Two ropes bend a robot hand's wrist forwards and back by pulling round this pulley, which is fixed under the palm and moves with it. Datum: the bend axis; mm.
- Ropes: 1.2 thick, on a radius of 18, both in the middle plane. They run on into the palm on a tangent and are anchored there.
- Palm: flat seat 10.5 above the axis, in a slot 10.1 wide; two M3 screws at 5.5 in front of and behind the axis reach 7.6 below the seat.
- Wrist yoke: its floor lies 21.5 below the axis.
- Sheath bundles pass on both sides, 11 apart.
- Rope pull up to 250 N, wrapped round as much as 108°.
- 100 a year.

A round groove with one flat is turning work with a short milling step. In 6061 it stays light at the end of the arm.

The groove is 1.5 mm wide with its floor at 17.4 mm, which puts the middle of the rope at 18 mm. The flanges reach 19 mm and clear the yoke's floor by 2.5 mm. The width is 10 mm, to fit the palm's slot and pass between the sheaths.

The flat cuts the groove where each rope leaves on its tangent, so the pulley needs no knot or clamp. What it does take is the ropes' side push: 2 x 250 N x sin 54°, about 400 N. That tries to tip it off its seat, so both M3 threads are 9 mm deep, and the screws use 7.6 mm of that, two and a half diameters. A 6 mm bore runs through the middle, and the threaded holes pass it with 1.2 mm of wall.

CAD program (CadQuery, mm):

```python
"""Bend pulley."""

import math
import cadquery as cq

WRIST_ROPE = 1.2
WRIST_R, WRIST_FLANGE, WRIST_GROOVE = 18, 19, 1.5     # rope pulleys
PULLEY_W, PULLEY_FLAT, PULLEY_BORE, PULLEY_SCREW, PULLEY_THREAD = 10, 10.5, 6, 5.5, 9
SIDES = (-1, 1)


def tan(angle):
    return math.tan(math.radians(angle))


def tapped(at, d, deep):
    """A blind thread, with the tap drill three pitches deeper."""
    core = {2: 1.6, 2.5: 2.05, 3: 2.5}[d] / 2
    floor = deep + 6 * (d / 2 - core)
    return (
        cq.Workplane("XZ")
        .polyline([(0, 0), (d / 2, 0), (d / 2, -deep), (core, -deep), (core, -floor), (0, -floor - core / tan(59))])
        .close()
        .revolve(360, (0, 0, 0), (0, 1, 0))
        .translate(at)
    )


w, g, bottom, b = PULLEY_W / 2, WRIST_GROOVE / 2, WRIST_R - WRIST_ROPE / 2, PULLEY_BORE / 2
pulley = (
    cq.Workplane("XY")
    .polyline([(-w, b), (-w, WRIST_FLANGE), (-g, WRIST_FLANGE), (-g, bottom), (g, bottom), (g, WRIST_FLANGE), (w, WRIST_FLANGE), (w, b)])
    .close()
    .revolve(360, (0, 0, 0), (1, 0, 0))
)
pulley = pulley.cut(
    cq.Workplane("XY", origin=(0, 0, PULLEY_FLAT)).box(12, 40, 20, centered=(True, True, False))
)
for s in SIDES:
    pulley = pulley.cut(tapped((0, s * PULLEY_SCREW, PULLEY_FLAT), 3, PULLEY_THREAD))

result = pulley
```
